Each robot has two small servos that drive belts, and both hang on the same kind of plate. That makes 800 plates a year.

The datum is the motor's shaft, x along the forearm and y up. The servo comes from behind: 40 mm square flange, 30 mm pilot standing 2.5 mm proud, four 4.5 mm holes on a 46 mm circle at 45°, with screws put in from the motor's side. The casting has an opening 46 mm high there, and M4 threads at (−12, 31), (12, 31) and (0, −31). The machined pad goes from y = −37 to 41. The next motor's shaft is 48 mm away in x.

The belt runs off roughly along x, rising about 12°, and must be tensioned by ±1.5 mm. Peak motor torque is 0.96 N·m on a 20-tooth pulley with 3 mm pitch. It all sits under a closed cover.

The plate bridges the opening and slides on its pad to tension the belt. Three slots, 4.5 mm wide and 7.5 mm long, give ±1.5 mm in x. Because the belt rises by only 12°, 98% of that movement goes into the belt.

Peak belt pull is 0.96 / 0.00955 = 100 N, and pretension may double that on the shaft. Three M4 screws at about 2 kN each, with friction of 0.15, hold 900 N, so the plate needs no jacking screw.

It is 42 mm wide, which leaves 6 mm to an equal plate on the next motor, and 73.5 mm high, inside the pad. A 30.4 mm hole clears the servo's pilot. The motor's screws come from behind, so their M4 threads are in the plate, and 4 mm of steel gives them one diameter of length. Laser-cut S235, tapped in a jig and zinc plated, does all this as one flat piece.

The part in OpenSCAD (millimetres):

```openscad
// Wrist motor plate.

$fn = 96;

CLEAR = 4.5;                // M4 clearance

// AC servo: flange pilot, bolt circle and screw
PILOT = 30;
PCD = 46;
SCREW = 4;

MOTOR_SLOTS = [[-12, 31], [12, 31], [0, -31]];
SLOT_L = 3;                 // between the end centres

WRIST_PLATE_T = 4;
X0 = -21;
X1 = 21;
Y0 = -36.5;
Y1 = 37;
CORNER_R = 5;

// Spots on a bolt circle, half a step off the axes
module circle_of(count, diameter) {
    for (k = [0 : count - 1])
        rotate(180 / count + k * 360 / count)
            translate([diameter / 2, 0])
                children();
}

module oblong(a0, a1, b0, b1, radius) {
    translate([a0 + radius, b0 + radius])
        offset(r = radius)
            square([a1 - a0 - 2 * radius, b1 - b0 - 2 * radius]);
}

module slot(length, width) {
    hull()
        for (x = [-length / 2, length / 2])
            translate([x, 0])
                circle(d = width);
}

// A cut plate on z = 0
linear_extrude(height = WRIST_PLATE_T)
    difference() {
        oblong(X0, X1, Y0, Y1, CORNER_R);

        circle(r = PILOT / 2 + 0.2);

        for (s = MOTOR_SLOTS)
            translate(s)
                slot(SLOT_L, CLEAR);

        // M4 threads
        circle_of(4, PCD)
            circle(d = SCREW);
    }
```
